A child switches the toy on from below, but the slide switch sits too high and too far out to be reached. Its lever hangs down, 4 mm along the travel, 3 across and 4 long, with its tip 13.5 mm above the floor and the switch's face at 17.5; it travels 4 mm. The finger piece must come out through a notch in the door whose inner edge is 4.8 mm inboard of the lever's centre and which is 8.4 mm long; the door's skin there is about 6 mm above the floor, and 3 mm must stay free. A cell bay wall comes down to 13.8 mm, starting 3.7 mm inboard of the lever, and a fixed rail with its top at 11.9 runs under the lever's outer side. Colour red; 100,000 a year.

The finger piece has to sit inboard of the lever and partly under a wall, so the part is a cap, a low arm and a knob in one red ABS moulding.

- The cap's pocket is 3.94 by 2.94, a light press on the 4 by 3 lever, with 1.1 mm walls. The cap ends 0.3 short of the switch's face, so it slides free.
- The arm is 1.3 thick, from 12.2 to 13.5, and passes 0.3 under the bay wall.
- The knob is 3.4 square and stands 2.6 inboard of the lever. It ends 3.8 above the floor, about 2 mm outside the skin: enough for a fingertip, and clear of the ground. With 4 mm of travel it sweeps 7.4 of the 8.4 mm notch.
- The cap's underside runs 0.3 above the rail. If the press fit loosens, the cap can drop only that far and stays on the lever.

The part in CadQuery (millimetres):

```python
"""Slider. The red knob, with a cap that is pushed on to the switch's lever and kept there by the fixed rail. The lever's centre is at x = 19.8, y = 0, inboard is toward x = 0, and z is the height above the floor."""

import cadquery as cq

DRAFT = 0.6
SWITCH_AT = (19.8, 45, 25.5)
SWITCH_BODY = (12.7, 6.9, 8)
SWITCH_LEVER = (4, 3, 4)
KNOB, KNOB_X, KNOB_Z, SLIDER_Z = 3.4, 17.2, 3.8, 12.2

x, (along, across, _), top = SWITCH_AT[0], SWITCH_LEVER, SWITCH_AT[2] - SWITCH_BODY[2] - 0.3

cap = (
    cq.Workplane("XY", origin=(x, 0, SLIDER_Z))
    .rect(across + 2 * 1.1, along + 2 * 1.1)
    .extrude(top - SLIDER_Z, taper=DRAFT)
)

bridge_x0 = KNOB_X - KNOB / 2
bridge = (
    cq.Workplane("XY", origin=((bridge_x0 + x) / 2, 0, SLIDER_Z))
    .rect(x - bridge_x0, KNOB)
    .extrude(1.3, taper=DRAFT)
)

knob = (
    cq.Workplane("YX", origin=(KNOB_X, 0, SLIDER_Z))
    .rect(KNOB, KNOB)
    .extrude(SLIDER_Z - KNOB_Z, taper=DRAFT)
    .faces("<Z")
    .chamfer(0.3)
)

pocket_z = top + 0.3 - SWITCH_LEVER[2]
pocket = cq.Workplane("XY", origin=(x, 0, pocket_z)).box(
    across - 2 * 0.03, along - 2 * 0.03, top - pocket_z, centered=(True, True, False)
)

result = cap.union(bridge).union(knob).cut(pocket)
```
